The flat steel roof of a generator enclosure, 1.9 mm thick, drums and sags between its side edges. Design a stiffener that runs across it on the underside.

- The roof's inside is flat for 856 mm across. The stiffener comes up from below between turned-in edges 822 apart.
- Sound lining 20 thick covers the roof on both sides of the stiffener, with a gap of 74 between the pads. The stiffener's lower face should finish level with the lining.
- It is fixed to the roof before the roof is painted, and nothing may show on top.
- Load: the roof's own weight, its shaking, and a hand leaning on it. Air below is warm and sometimes damp.

Three go into each set, so 1,200 a year.

A flat bar 20 deep would need a weld along its edge, so I fold a hat section from 1.52 mm DC01. Its crown is 40 wide and its two brims reach 70 overall, which leaves 2 on each side in the gap of 74. The height is 20, level with the lining.

The brims lie against the roof with about 13 of flat each, enough for spot welds. An ordinary electrode would dent the top, so a broad flat one bears there, and any mark left is sanded flush before painting. The hat's second moment of area is about 10,000 mm⁴. The 70 mm strip of roof above it has 70 x 1.9³/12 = 40 mm⁴, so the bow is over 200 times as stiff.

The length is 814, which passes between the roof's edges with 4 to spare at each end. The blank is a plain rectangle, laser cut and bent four times with an inside radius of 2. It is powder coated with the roof. Powder doesn't reach far into the hat, nor between brims and roof, so the hat's inside, the brims' upper faces and the whole 70 mm strip of roof above the hat get weldable zinc primer before welding.

The model, in OpenSCAD:

```openscad
// Roof bow.

$fn = 96;

GUARD = 1.52;
GUARD_R = 2;
FOAM = 20;
WIDTH = 900;
FLANGE = 35;
BOW_W = 40;
HAT_BRIM = 15;

function left(v) = [-v.y, v.x] / norm(v);

// The arc that rounds corner p, between edges with the left normals a and b.
function bend(p, a, b, r) =
    let (
        turn = atan2(cross(a, b), a * b),
        side = sign(turn),
        centre = p + side * r * (a + b) / (1 + a * b),
        steps = ceil($fn * abs(turn) / 360)
    )
    [for (i = [0 : steps])
        let (angle = turn * i / steps)
        centre - side * r * (cos(angle) * a + sin(angle) * left(a))];

// Bent sheet along x. The points follow one face and the metal lies to their left; r is the inside radius.
module fold(points, t, r, length) {
    last = len(points) - 1;
    lefts = [for (i = [0 : last - 1]) left(points[i + 1] - points[i])];
    mitres = [
        lefts[0],
        for (i = [1 : last - 1]) (lefts[i - 1] + lefts[i]) / (1 + lefts[i - 1] * lefts[i]),
        lefts[last - 1]
    ];
    other = [for (i = [0 : last]) points[i] + t * mitres[i]];

    face = [
        points[0],
        for (k = [1 : last - 1])
            let (radius = cross(lefts[k - 1], lefts[k]) > 0 ? r + t : r)
            each bend(points[k], lefts[k - 1], lefts[k], radius),
        points[last]
    ];
    back = [
        other[0],
        for (k = [1 : last - 1])
            let (radius = cross(lefts[k - 1], lefts[k]) > 0 ? r : r + t)
            each bend(other[k], lefts[k - 1], lefts[k], radius),
        other[last]
    ];

    rotate([90, 0, 90])
        linear_extrude(height = length, center = true)
            polygon([each face, for (i = [len(back) - 1 : -1 : 0]) back[i]]);
}

function trough(width, depth) =
    [[-width / 2, depth], [-width / 2, 0], [width / 2, 0], [width / 2, depth]];

// A trough whose edges turn inward by lip, or outward if lip is negative.
function lipped(width, depth, lip) =
    [[lip - width / 2, depth], each trough(width, depth), [width / 2 - lip, depth]];

// A stiffener along x, as high as the lining is thick. It is drawn as it is fitted: crown below at z = 0, brims on top.
module hat(length, crown) {
    fold(lipped(crown, FOAM - GUARD, -HAT_BRIM), GUARD, GUARD_R, length);
}

ROOF_LINING_W = WIDTH - 2 * FLANGE - 16;

hat(ROOF_LINING_W, BOW_W);
```
